This rotating part connects a universal joint to a screwdriver bit. Heights are measured down from the joint's lower face, with the head raised.
- The joint has a 6 mm bore 11 mm deep, with a 2 mm cross-pin hole 5 mm from its mouth.
- The part turns and slides in a fixed bronze bush of 10 mm bore, from 98 to 118 mm down. Joint and part then move 80 mm downward. The joint, 12 mm across, must not touch the bush.
- The bit is 160 mm long, with a 4 mm hexagon for its upper 32 mm and a retaining groove, 3 mm across its floor, 4 mm from its end. Its tip belongs 249 mm down.
- Torque is 0.6 N m for every screw, 1.9 N m at most, at 1,000 rpm with 51 N of thrust.
- Bits wear and must be changed without dismantling anything.
- 160 a year.

The bush and the 80 mm stroke set the length. The 9.96 mm body is 118 mm long, so it fills the bush when raised, and the joint stops 18 mm above it when lowered. A 5.96 mm spigot enters the joint and is cross-drilled for the pin. At 1.9 N m the spigot sees 46 MPa. The pin hole multiplies that locally, which is why the steel is 42CrMo4.

A hexagon drives the bit, so no screw carries torque. Only 12 mm is broached, at the inner end of a 29 mm socket. The mouth is a plain 4.7 mm bore that clears the bit's corners, and 3 mm beyond the socket gives the broach's chips room.

An M3 x 3 set screw enters the bit's groove 25 mm from the lower end. With the head raised it stands 5 mm above the bush. Slackened there, it lets the bit drop out. Tightened on the groove's floor, it lies 0.48 mm below the surface and passes through the bush; a screw 4 mm long would stand out and strike it. Centreless grinding finishes the running surface.

CAD program (CadQuery, mm):

```python
"""Bit holder. Origin at the lower end. The hexagon drives the bit; the set screw in its groove only keeps it in.
That screw stands above the guide bush when the head is up: slackened, it lets the bit drop out."""

import math
import cadquery as cq

YOKE_BORE = 6
YOKE_SOCKET = 11
YOKE_PIN_AT = 5
RUNNING = 0.04
HOLDER_D = 10
HOLDER_L = 118
BIT_D = 4
BIT_SOCKET, BIT_HEX, BIT_HEX_L, BIT_MOUTH, BIT_GROOVE_AT, CHIP_ROOM = 29, BIT_D + 0.05, 12, 4.7, 4, 3  # for a 4 mm hexagon power bit

r, spigot, top = (HOLDER_D - RUNNING) / 2, (YOKE_BORE - RUNNING) / 2, HOLDER_L + YOKE_SOCKET - 0.5

body = (
    cq.Workplane("XY")
    .circle(r)
    .extrude(HOLDER_L)
    .faces("<Z")
    .chamfer(0.5)
    .faces(">Z")
    .workplane()
    .circle(spigot)
    .extrude(top - HOLDER_L)
    .faces(">Z")
    .chamfer(0.4)
)

yoke_pin = cq.Workplane("YZ", origin=(0, 0, HOLDER_L + YOKE_PIN_AT)).circle(1).extrude(4, both=True)
mouth = cq.Workplane("XY").circle(BIT_MOUTH / 2).extrude(BIT_SOCKET - BIT_HEX_L)
hexagon = (
    cq.Workplane("XY", origin=(0, 0, BIT_SOCKET - BIT_HEX_L))
    .polygon(6, BIT_HEX / math.cos(math.pi / 6))
    .extrude(BIT_HEX_L)
)
chip_room = cq.Workplane("XY", origin=(0, 0, BIT_SOCKET)).circle(BIT_D / 2).extrude(CHIP_ROOM)
set_screw = cq.Workplane("XZ", origin=(0, 0, BIT_SOCKET - BIT_GROOVE_AT)).circle(1.5).extrude(-6)

result = body.cut(yoke_pin).cut(mouth).cut(hexagon).cut(chip_room).cut(set_screw)
```
